A crank-driven screw raises and lowers the stem of a gate valve. This part is the nut that links the two. Heights are from the stem head's top face.

- Screw: stainless steel, Tr16x4, left-handed. With the valve shut, its thread ends at 162 mm.
- Stem head: tapped M24x1, 17 mm deep from its top face.
- Tube around it: 48 mm bore. The nut should keep the stem's upper end centred in it.
- Fully open, after 168 mm of travel, the nut must hit the roof above. When shut, that roof is at 172 mm.
- A ring magnet, 43 mm outside, 33 mm inside and 2.5 mm thick, rides on top and works the position switches. It must not take the blow.

The thrust is 1,500 N at most while the gate moves. At the roof, a hand can still put 5 N m on the crank. The nut works in air with grease, is baked at 150 °C and must be removable. Ten a year.

Bronze on a stainless screw slides well and does not seize, so the nut is turned from CuSn12. The left-hand thread is cut with a single-point tool before parting off.

The thread is 20 mm long, but with the valve fully open only 10 mm, or 2.5 turns, engage. Their flanks give about π × 14 × 2 × 2.5 = 220 mm², so 1,500 N makes 6.8 MPa. At the roof, 5 N m on the crank presses harder. The thread climbs at 5.2° and, greased, has a friction angle of about 5.9°, so the thrust is 5,000 / (7 × tan 11.1°) = 3,640 N, which makes 16.5 MPa. The screw stands still then, and CuSn12 yields only at about 140 MPa, so the thread holds.

The lower 16 mm screw into the stem head: 14 mm of M24x1 thread and, under the brim, a relief of 2 mm. Above them a brim, 4 mm thick, has three jobs:

- It guides. At 47.5 mm across, it has 0.25 mm on each side in the tube.
- It stops the valve. Its top is at 4 mm, so it meets the roof after exactly 168 mm.
- It holds the magnet in a groove 2.6 mm deep. The magnet has 0.1 mm of play on each side, so it is glued there with an epoxy that bears 150 °C. The magnet lies 0.1 mm below the top, so bronze takes the blow.

Two 3 mm holes in the brim, inside the magnet, take a pin spanner for removal. Opening the valve drags the nut the way that unscrews it, so its M24x1 thread takes a drop of low-strength thread locker that bears 150 °C.

CAD program (OpenSCAD, mm):

```openscad
// Valve nut.

$fn = 96;

EDGE = 0.8;  // chamfer of turned rims
SLIP = 0.1;  // clearance of the magnet in its groove, at each side and at the top
RELIEF = 2;
GATE_SCREW = 16;
STEM_NUT = 20;
ACTUATOR_BORE = 48;

NUT_BRIM = 4;
NUT_THREAD = 24;
NUT_PITCH = 1;
NUT_PINS = 14;
NUT_MAGNET_R = 19;
NUT_MAGNET_W = 5;
NUT_MAGNET_T = 2.5;

eps = 0.01;

// A cylindrical cutter from z0 to z1.
module bore(d, z0, z1) {
    translate([0, 0, z0 - eps])
        cylinder(d = d, h = z1 - z0 + 2 * eps);
}

// Section points of a turned rim with both edges chamfered, from z0 up to z1.
function rim(d, z0, z1, edge = EDGE) = [
    [d / 2 - edge, z0], [d / 2, z0 + edge],
    [d / 2, z1 - edge], [d / 2 - edge, z1]
];

// Section points of a threaded end that points down, from its tip up to its shoulder,
// with a relief at its shoulder and a chamfer at its tip.
function stud(d, shoulder, tip, pitch) =
    let (depth = 0.7 * pitch, root = d / 2 - depth, start = shoulder - RELIEF * pitch) [
        [0, tip], [root, tip], [d / 2, tip + depth],
        [d / 2, start], [root, start], [root, shoulder]
    ];

// A ring-shaped cutter, open at the top.
module groove(r, width, z0, z1) {
    rotate_extrude()
        translate([r - width / 2, z0])
            square([width, z1 - z0 + eps]);
}

// Its brim guides the stem in the tube around it.
module valve_nut() {
    difference() {
        rotate_extrude()
            polygon(concat(
                stud(NUT_THREAD, 0, NUT_BRIM - STEM_NUT, NUT_PITCH),
                rim(ACTUATOR_BORE - 0.5, 0, NUT_BRIM),
                [[0, NUT_BRIM]]
            ));
        bore(GATE_SCREW, NUT_BRIM - STEM_NUT, NUT_BRIM);
        for (x = [-NUT_PINS, NUT_PINS])
            translate([x, 0, 0])
                bore(3, 0, NUT_BRIM);  // for a pin spanner
        groove(NUT_MAGNET_R, NUT_MAGNET_W + 2 * SLIP, NUT_BRIM - NUT_MAGNET_T - SLIP, NUT_BRIM);
    }
}

valve_nut();
```
